A battery is strapped against the underside of a quadcopter's carbon hub plate, and this part keeps it from sliding and from rubbing on screw heads. Measured from the plate's centre, four heads of 5.7 mm diameter and 1.65 mm height stand at (±5.6, ±7.0) mm, and four more at (±18, ±24). Headless screws at (±15.25, ±15.25) must stay within reach of a hex key from below, and the inner heads too, with the part in place. The plate is 33 mm wide at its waist and 89 mm long. Wet grass and grit are normal; 3,000 are needed each year.

Grip on a wet battery calls for rubber, and CR stands up to weather. The pad is cut from self-adhesive strip in one stroke of a steel-rule die, so it has a single thickness and no pockets.

That thickness is 2 mm, which leaves the 1.65 mm heads 0.35 mm clear of the battery. Two slots, 6.4 mm wide, clear the inner heads by 0.35 mm a side and let a key in. Between the slots a 4.8 mm strip remains to support the battery.

At 30 x 48 mm the pad stays on the plate's 33 mm waist. Its ends narrow to 27.4 mm, inside the outer screw heads. Notches of 3.2 mm radius at the headless screws keep the way open for the key. Outline corners are rounded by 0.5 mm.

The part in FreeCAD (millimetres):

```python
"""Battery pad. Self-adhesive; its slots clear the inner screws, and its notches leave the way to the board screws open."""

import math
import FreeCAD as App
import Part
from FreeCAD import Vector

PAD_T = 2
ARM_ANGLE = 38.5  # from the length axis
BOARD_PITCH = 30.5  # 30.5 x 30.5 flight controller pattern, M3
INNER_REACH = 9
INNER = (INNER_REACH * math.sin(math.radians(ARM_ANGLE)), INNER_REACH * math.cos(math.radians(ARM_ANGLE)))
BOARD = (BOARD_PITCH / 2, BOARD_PITCH / 2)
PAD_W, PAD_L, PAD_END_W, PAD_SIDE_L, PAD_CORNER_R = 30, 48, 27.4, 36, 0.5
PAD_SLOT_L, PAD_SLOT_W = 36, 6.4
PAD_NOTCH_R = 3.2


def slot(x):
    """A slot along y, centred on x."""
    r = PAD_SLOT_W / 2
    y = PAD_SLOT_L / 2 - r
    a, b, c, d = Vector(x + r, -y, 0), Vector(x + r, y, 0), Vector(x - r, y, 0), Vector(x - r, -y, 0)
    outline = Part.Wire([
        Part.LineSegment(a, b).toShape(),
        Part.Arc(b, Vector(x, y + r, 0), c).toShape(),
        Part.LineSegment(c, d).toShape(),
        Part.Arc(d, Vector(x, -y - r, 0), a).toShape(),
    ])
    return Part.Face(outline).extrude(Vector(0, 0, PAD_T))


side = [(PAD_END_W / 2, -PAD_L / 2), (PAD_W / 2, -PAD_SIDE_L / 2), (PAD_W / 2, PAD_SIDE_L / 2), (PAD_END_W / 2, PAD_L / 2)]
points = [Vector(x, y, 0) for x, y in side] + [Vector(-x, -y, 0) for x, y in side]
pad = Part.Face(Part.makePolygon(points + points[:1])).extrude(Vector(0, 0, PAD_T))

notches = [Part.makeCylinder(PAD_NOTCH_R, PAD_T, Vector(BOARD[0], y, 0)) for y in (-BOARD[1], BOARD[1])]
notches += [notch.rotated(Vector(0, 0, 0), Vector(0, 0, 1), 180) for notch in notches]
pad = pad.cut(notches)

upright = [e for e in pad.Edges if abs(e.BoundBox.ZLength - PAD_T) < 0.01]
pad = pad.makeFillet(PAD_CORNER_R, upright)

pad = pad.cut([slot(-INNER[0]), slot(INNER[0])])

result = pad
Part.show(result)
```
